This piece sits between the curved back of a live cockroach and a flat electronics pack, and carries the pack. 20 a year.

Datum: middle of the flat top face, x forward, z up.

- Above: a flat tape joint, 17 × 11 mm, centred on the datum.
- Below: three adjoining back plates. On the midline the back lies 2.7 mm under the datum at x = −8, 2.2 mm at x = −1.5, 2.0 mm at x = 1.6, 1.8 mm at x = 5 and 1.9 mm at x = 7.6. At 5.5 mm to either side it is lower by about 1 mm at the rear and 2.5 mm at the front.
- The plates shift slightly against each other, and backs differ a little between animals. One shape must suit all.
- Wires hang down at y = ±7.6 mm, and solder pins start at x = 13.6 mm; stay clear of both.
- Load: a pack of about 8 g, in any attitude. It is bonded to the back for good.

The top must be flat and the underside must give, so I use a plate on soft columns. A solid block would have to deform as a whole to fit another back; separate columns each shorten or lean by themselves.

The plate is 18 × 12 × 1 mm, which leaves 0.5 mm round the tape and over 1 mm to the wires. Under it stand 7 × 5 columns, 1.8 mm square at 2.4 mm pitch, with 0.6 mm gaps. Their tips are cut to the back's surface, so they run from about 0.8 mm on the midline to about 3.5 mm at the front corners. Together they offer some 110 mm² for glue, against a weight of 0.08 N.

It is printed in elastic resin of about 50 Shore A; a rigid grade would lose the fit. The flat top lies on the platform and the columns grow from it without supports.

CAD program (CadQuery, mm):

```python
"""Saddle. A plate on soft columns, whose tips follow the three thoracic plates."""

import cadquery as cq

BACK_CURVE = ((1, 0), (0.88, 0.4), (0.64, 0.75), (0.33, 0.94))  # shares of half-width and height
PRONOTUM = ((15.5, 7.9, 5.2, 10.6, 4), (16.5, 8.3, 4.9, 10.6, 4), (19, 7.7, 4.9, 10.3, 4), (21.5, 6.5, 5.1, 9.8, 4.3),
            (24, 4.9, 5.7, 8.9, 5), (25.5, 3.4, 6.5, 8.2, 5.9), (26, 2.4, 7, 8, 6.6))
MESONOTUM = ((8.5, 9.8, 5.2, 11.3, 4), (9.5, 10.1, 4.9, 11.2, 4), (12.5, 9.5, 4.9, 10.9, 4), (15.5, 7.6, 5.2, 10.3, 4.1))
METANOTUM = ((2, 10.2, 5.1, 11.8, 3.9), (3, 10.5, 5, 11.7, 3.9), (6, 10.3, 5, 11.4, 4), (8.5, 9.4, 5.2, 11, 4.1))
STACK = cq.Location(cq.Vector(19, 0, 12.6), cq.Vector(0, 1, 0), 9)
SADDLE_X = -4.7  # its middle, in the stack's frame
SADDLE, SADDLE_CORNER = (18, 12, 1), 1
COLUMN, COLUMN_PITCH, COLUMNS, COLUMN_STOCK = 1.8, 2.4, (7, 5), 7
MOUNT_TAPE = (17, 11, 0.5)
SADDLE_PLACE = STACK * cq.Location(cq.Vector(SADDLE_X, 0, -MOUNT_TAPE[2]))


def arc_points(row, curve, crown):
    """Points from the left margin over the crown to the right margin."""
    x, half, margin = row[:3]
    left = [cq.Vector(x, half * across, margin + (crown - margin) * high) for across, high in curve]
    return [*left, cq.Vector(x, 0, crown), *(cq.Vector(x, -p.y, p.z) for p in reversed(left))]


def arc(points):
    return cq.Edge.makeSpline(points, parameters=list(range(len(points))))


def section(back):
    """The closed outline under one arc, down to the floor."""
    x = back[0].x
    wall = cq.Wire.makePolygon([back[-1], cq.Vector(x, -SADDLE[1], 0), cq.Vector(x, SADDLE[1], 0), back[0]])
    return cq.Wire.assembleEdges([arc(back), *wall.Edges()])


columns = (
    cq.Workplane("XY")
    .workplane(offset=-SADDLE[2])
    .rarray(COLUMN_PITCH, COLUMN_PITCH, *COLUMNS)
    .rect(COLUMN, COLUMN)
    .extrude(-COLUMN_STOCK)
    .edges("|Z")
    .fillet(0.3)
)
saddle = (
    cq.Workplane("XY")
    .rect(*SADDLE[:2])
    .extrude(-SADDLE[2])
    .edges("|Z")
    .fillet(SADDLE_CORNER)
    .union(columns)
)
for rows in (PRONOTUM, MESONOTUM, METANOTUM):
    backs = [arc_points(row, BACK_CURVE, row[3]) for row in rows]
    plate = cq.Solid.makeLoft([section(b).moved(SADDLE_PLACE.inverse) for b in backs])
    saddle = saddle.cut(cq.Workplane(obj=plate))

result = saddle
```
